A sweeping robot's blower sends 72 litres of dusty, damp air a second through a hose to slots in the tail of its PP hull. This part joins hose and slots, so that no exhaust enters the hull. 1,000 a year.

Positions in mm: x to the rear, y from the centreline, z from the ground.

- Slots: 21, each 58 wide and 5.5 high, in columns at y -62, 0 and 62, rows from z 105.5 to 165.5.
- The hull's inner face lies at x 283 at z 105, 293 at z 140 and 315 at z 185, and curves forward toward both sides.
- Hose: bore 63, arriving level from the front at y 102.5, z 152.5, and ending at x 223. It needs a grip about 20 long.
- Room: z 97 to 188, y -120 to 145, nothing ahead of x 200. A sensor cable rises just outside it, at x 254, y -123.
- Rain that enters the slots must run out again. The joint to the hull is never opened.

The joint is permanent and must be tight, so I make the box of PP like the hull and hot-plate weld its rim all round the slots. The rim follows the hull's curved inner face.

It is an open box with 2.5 walls, 237 wide and 84.5 high at its front, enough to surround all 21 slots. That lets the air spread from a spigot bore of 58, where it moves at 27 m/s, to about 7,000 mm² of slots at 10 m/s.

The sides open toward the tail by 1 degree. This frees the moulding from its core, and it also tilts the floor so that water runs back to the lowest slots, which lie level with it.

The spigot is 63 across and 21 long, which leaves room for a 9 mm hose clamp. The part is injection moulded in a plain two-part tool, gated at the spigot's end and parted along the rim.

The model, in build123d:

```python
"""Exhaust box."""

from functools import cache
from math import acos, atan2, cos, hypot, pi, radians, sin, tan
from build123d import *

WALL = 3  # of the hull
DRAFT = 0.6  # least mould draft, degrees
BODY_X, BODY_A, BODY_B = 8, 312, 236  # middle, half length and half width at the belt band
PLAN_TURNS, SHOULDER_R, CORNER_R = (0, 4, 16, 80, 90), 346, 131
BELLY_Z = 20
FOOT_Z = 188
RIB_PITCH, RIB_DEPTH, RIB_LOW = 2, 0.2, 40  # the fine ribbing of band and hull
HULL_ROWS = [
    (20, 54, 166, 130, 55, 54), (21, 47.5, 172, 136, 61, 47.5), (23, 43.5, 176, 140, 65, 43.5), (27, 39, 181, 145, 70, 39),
    (33, 36, 184, 148, 73, 36), (40, 35, 186, 150, 75, 35), (112, 33.5, 194, 150, 75, 33.5), (120, 32.5, 195, 150, 75, 32.5),
    (127, 30, 196, 150, 75, 32), (138, 24.5, 198, 150, 76, 30.5), (143, 22, 202, 155, 78, 29.5), (148, 19.5, 213, 170, 88, 28),
    (155, 16, 234, 210, 116, 23.5), (163, 12, 255, 260, 140, 17.5), (172, 7.5, 277, 305, 145, 11), (181, 3.2, 298, 335, 138, 4.6),
    (187, 0.5, 311.5, 345.5, 130.5, 0.5), (188, 0.4, 311.6, 345.6, 130.6, 0.4),
]
EXHAUST = (-107, 101)
EXHAUST_D = 63
HOSE_R = 63
HOSE_Z = 152.5
HOSE_OUT = 29
HOSE_IN = 45
PLENUM_X, PLENUM_Y, PLENUM_Z, PLENUM_T, SPIGOT_L = 224, (-99, 138), (101, 185.5), 2.5, 21  # the box that spreads the exhaust over the louvres
LANE_Y = EXHAUST[1] + HOSE_R * (1 + sin(radians(HOSE_OUT)) - cos(radians(HOSE_OUT)))
SPIGOT_AT = (LANE_Y - 2 * HOSE_R * (1 - cos(radians(HOSE_IN))), HOSE_Z)
ADD, CUT, KEEP = Mode.ADD, Mode.SUBTRACT, Mode.INTERSECT
FOOT = (Align.CENTER, Align.CENTER, Align.MIN)
O = [(0, 0)]


def slope(angle):
    return tan(radians(angle))


def point(axis, along, u, v):
    """u and v are the other two coordinates, in the order x, y, z."""
    return {"X": (along, u, v), "Y": (u, along, v), "Z": (u, v, along)}[axis]


def rod(d, a, b, spots=O, axis="Z", mode=ADD, end=None):
    """A round from a to b along the axis at each spot; with end, a cone that has that diameter at b."""
    way = point(axis, 1 if b > a else -1, 0, 0)
    with Locations(*[Plane(point(axis, a, u, v), z_dir=way).location for u, v in spots]):
        return Cone(d / 2, end / 2, abs(b - a), align=FOOT, mode=mode) if end else Cylinder(d / 2, abs(b - a), align=FOOT, mode=mode)


def boss(d, root, tip, spots=O, axis="Z", mode=ADD, draft=DRAFT):
    """A drafted round that is d across at its tip."""
    return rod(d + 2 * abs(tip - root) * slope(draft), root, tip, spots, axis, mode, d)


def outline(corners, axis="Z", at=0):
    """A flat face through corners (u, v) or (u, v, radius)."""
    edges, ends = [], []
    for before, here, after in zip(corners[-1:] + corners[:-1], corners, corners[1:] + corners[:1]):
        p, a, b = (Vector(point(axis, at, *c[:2])) for c in (here, before, after))
        r = here[2] if len(here) > 2 else 0
        if not r:
            ends.append((p, None, p))
            continue
        a, b = (a - p).normalized(), (b - p).normalized()
        half = acos(a.dot(b)) / 2
        ends.append((p + a * (r / tan(half)), p + (a + b).normalized() * (r / sin(half) - r), p + b * (r / tan(half))))
    for (start, middle, end), (following, _, _) in zip(ends, ends[1:] + ends[:1]):
        if middle is not None:
            edges.append(Edge.make_three_point_arc(start, middle, end))
        if (following - end).length > 1e-6:
            edges.append(Edge.make_line(end, following))
    return Face(Wire(edges))


def rect(u0, u1, v0, v1, r=0, grow=0):
    (u0, u1), (v0, v1), r = sorted((u0, u1)), sorted((v0, v1)), r and max(r + grow, 0.2)
    return [(u0 - grow, v0 - grow, r), (u1 + grow, v0 - grow, r), (u1 + grow, v1 + grow, r), (u0 - grow, v1 + grow, r)]


def taper(corners, a, other, b, axis="Z", mode=ADD):
    return loft([outline(corners, axis, a), outline(other, axis, b)], ruled=True, mode=mode)


def pad(u0, u1, v0, v1, root, tip, r=0, axis="Z", mode=ADD, draft=DRAFT):
    """A drafted rib, pad or pocket that has these sizes at its tip."""
    return taper(rect(u0, u1, v0, v1, r, abs(tip - root) * slope(draft)), root, rect(u0, u1, v0, v1, r), tip, axis, mode)


def quarter(a, b, shoulder, corner):
    """Ends and middles of the four arcs from the flank (0, b) round to the end (a, 0)."""
    turns = [radians(t) for t in PLAN_TURNS]
    run = [sin(v) - sin(u) for u, v in zip(turns, turns[1:])]
    fall = [cos(u) - cos(v) for u, v in zip(turns, turns[1:])]
    da, db = a - shoulder * run[1] - corner * run[2], b - shoulder * fall[1] - corner * fall[2]
    det = run[0] * fall[3] - run[3] * fall[0]
    radii = ((da * fall[3] - db * run[3]) / det, shoulder, corner, (db * run[0] - da * fall[0]) / det)
    points = [(0, b)]
    for r, u, v in zip(radii, turns, turns[1:]):
        x, y = points[-1]
        points += [(x + r * (sin(t) - sin(u)), y + r * (cos(t) - cos(u))) for t in ((u + v) / 2, v)]
    return points


def plan(z, inset=0, front=None, flank=None):
    """The body's outline at height z; front is (length, shoulder, corner) where the nose differs from the tail, flank the sides' own inset."""
    tail = (BODY_A - inset, SHOULDER_R - inset, CORNER_R - inset)
    points = []
    for way, (a, shoulder, corner) in ((1, tail), (-1, front or tail)):
        q = quarter(a, BODY_B - (flank or inset), shoulder, corner)
        points += [(BODY_X + way * x, way * y, z) for x, y in q[:7] + [q[8]] + [(x, -y) for x, y in q[6:0:-1]]]
    points.append(points[0])
    return Face(Wire([Edge.make_three_point_arc(*points[k:k + 3]) for k in range(0, len(points) - 1, 2)]))


def hull_row(z):
    low, high = next((a, b) for a, b in zip(HULL_ROWS, HULL_ROWS[1:]) if z <= b[0])
    return [u + (v - u) * (z - low[0]) / (high[0] - low[0]) for u, v in zip(low[1:], high[1:])]


def hull_plan(z, side=0, nose=0, tail=0, row=None):
    inset, length, shoulder, corner, flank = row or hull_row(z)
    return plan(z, inset + tail, (length - nose, shoulder - side, corner - side), flank + side)


@cache
def hull_skin(wall=0):
    """The hull's ribbed outside, or with wall the smooth room inside it."""
    if not wall:
        step = RIB_PITCH // 2
        levels = [(r[0], 0) for r in HULL_ROWS if r[0] < RIB_LOW] + [(z, RIB_DEPTH * (k % 2)) for k, z in enumerate(range(RIB_LOW, FOOT_Z - 1, step))]
        sections = [hull_plan(z, sunk, sunk, sunk) for z, sunk in levels + [(FOOT_Z - 1, 0), (FOOT_Z, 0)]]
    else:
        sections = []
        for before, row, after in zip(HULL_ROWS[:1] + HULL_ROWS, HULL_ROWS[:-1], HULL_ROWS[1:-1] + HULL_ROWS[-2:-1]):
            slopes = [abs(after[k] - before[k]) / (after[0] - before[0]) for k in (5, 2, 1)]  # of flank, nose and tail
            if row[0] < RIB_LOW:  # the round of the belly
                tilt = pi / 2 if row[0] == BELLY_Z else atan2(slopes[0], 1)
                sections.append(hull_plan(row[0] + wall * sin(tilt), *[wall * cos(tilt)] * 3, row[1:]))
            else:
                sections.append(hull_plan(row[0], *(wall * hypot(1, s) for s in slopes)))
        sections.append(hull_plan(FOOT_Z + 1, *(wall * hypot(1, s) - 0.2 for s in slopes), row[1:]))
    with BuildPart() as body:
        loft(sections, ruled=True)
    return body.part


def plenum_body(inset=0):
    """A box that opens to the tail, with the hose's spigot on its front; with inset, the room in it."""
    (y0, y1), (z0, z1) = PLENUM_Y, PLENUM_Z
    with BuildPart() as body:
        pad(y0 + inset, y1 - inset, z0 + inset, z1 - inset, BODY_X + BODY_A + inset, PLENUM_X + inset, 8 - inset, "X", draft=1)
        boss(EXHAUST_D - 2 * inset, PLENUM_X + inset + 1, PLENUM_X - SPIGOT_L - inset, [SPIGOT_AT], "X")
    return body.part


@cache
def make_exhaust_box():
    """Welded to the hull all round the louvres, so that no exhaust gets into the hull"""
    with BuildPart() as box:
        add(plenum_body())
        add(plenum_body(PLENUM_T), mode=CUT)
        add(hull_skin(WALL), mode=KEEP)
    return box.part


result = make_exhaust_box()
```
